At the top of a laboratory lift, two upright 20 mm guide bars with M8 threads in their ends need a tie that also carries the lift's upper stop. Measured from the left bar's axis, with x to the right and y forward, the second bar stands at (52, 0), a rubber bump stop 20 mm across with an M6 stud hangs at (50, 32) and takes up to 183 N upward from a gas spring, and an M4 screw that trips a limit switch hangs at (33.4, 36.8). As the lift sinks, a power supply passes behind at y = -17 and display screws pass in front at y = 47.7; 4,000 ties are needed a year.

All that hangs here can hang from one flat plate, so the bridge is laser cut from 6 mm mild steel, which needs no tool of its own. The M6 and M4 holes are drilled and tapped afterwards, and the plate is zinc plated.

The bump stop sits 32 mm in front of the bars and almost in line with the right one. If a strip only 24 mm wide at that bar carried everything, less its 8.4 mm screw hole, the stress would be 183 x 32 / (15.6 x 6² / 6) = 63 MPa, well below the steel's 235 MPa yield.

The plate reaches 43 mm forward, which backs the whole rubber pad and leaves 4.7 mm to the passing display screws. Behind the bars it ends at 12 mm, 5 mm clear of the power supply. The trip screw has a thread through the plate, so its height can be set and then locked with a nut.

CAD program (build123d, mm):

```python
"""Bridge. The left bar's axis stands at x = -50, y = 54, and the underside lies at z = 0."""

from build123d import *

PITCH = {2.5: 0.45, 3: 0.5, 4: 0.7, 5: 0.8, 6: 1, 8: 1.25}  # ISO metric coarse
UP = (0, 0, 1)
DOWN = (0, 0, -1)
BAR_Y = 54
BARS = [(-50, BAR_Y), (2, BAR_Y)]
CARRIAGE_BOTTOM = 339.5
CARRIAGE_L = 57.5
CARRIAGE_BACK = 94
CARRIAGE_TOP = CARRIAGE_BOTTOM + CARRIAGE_L
STRUT = (0, 86)
LIMIT = (-51, CARRIAGE_TOP - 3)
LIMIT_HINGE = (-8.6, 7.6, 3.2)
LIMIT_LEVER = 44
TRIP = (LIMIT[0] + LIMIT_HINGE[0] + LIMIT_LEVER - 1, CARRIAGE_BACK - LIMIT_HINGE[2])
BRIDGE_T = 6


def aimed(at, way, x=None):
    return Plane(at, x_dir=x, z_dir=way).location


def outline(points, radius, inset=0):
    """A polygon, set in by inset, with rounded corners."""
    with BuildSketch() as sketch:
        Polygon(*points, align=None)
        if inset:
            offset(amount=-inset, kind=Kind.INTERSECTION)
        fillet(sketch.vertices(), radius)
    return sketch.sketch


def turned(section):
    with BuildPart() as part:
        with BuildSketch(Plane.XZ):
            Polygon(*section, align=None)
        revolve(axis=Axis.Z)
    return part.part


def hole(at, along, d, depth, **more):
    return dict(at=at, along=along, d=d, depth=depth, **more)


def tapped(at, along, m, length):
    return hole(at, along, round((m - PITCH[m]) * 20) / 20, length + 2 * PITCH[m], tap=m, tap_depth=length)


def drill(holes):
    """Takes drilled, countersunk and tapped holes out of the part that is being built."""
    tools = []
    for h in holes:
        r, depth = h.get("ream", h["d"]) / 2, h["depth"]
        mouth = [(r, 0)]
        if "tap" in h:
            mouth = [(h["tap"] / 2, 0), (h["tap"] / 2, h["tap_depth"]), (r, h["tap_depth"])]
        if "countersink" in h:
            mouth = [(h["countersink"] / 2, 0), (r, h["countersink"] / 2 - r)]
        tools.append(aimed(h["at"], h["along"]) * turned([(0, 0), *mouth, (r, depth), (0, depth + 0.6 * r)]))
    add(tools, mode=Mode.SUBTRACT)


BRIDGE_HOLES = [tapped((*p, BRIDGE_T), DOWN, m, BRIDGE_T + 2) for p, m in ((STRUT, 6), (TRIP, 4))]


def bridge_blank():
    (x0, y), (x1, _) = BARS
    with BuildSketch() as blank:
        add(outline([(x0 - 12, y - 12), (x1 + 12, y - 12), (x1 + 12, STRUT[1] + 11), (x0 - 2, STRUT[1] + 11), (x0 - 12, y + 8)], 6))
        with Locations(*BARS):
            Circle(4.2, mode=Mode.SUBTRACT)
    return blank.face()


with BuildPart() as bridge:
    extrude(bridge_blank(), amount=BRIDGE_T, dir=UP)
    drill(BRIDGE_HOLES)

result = bridge.part
```
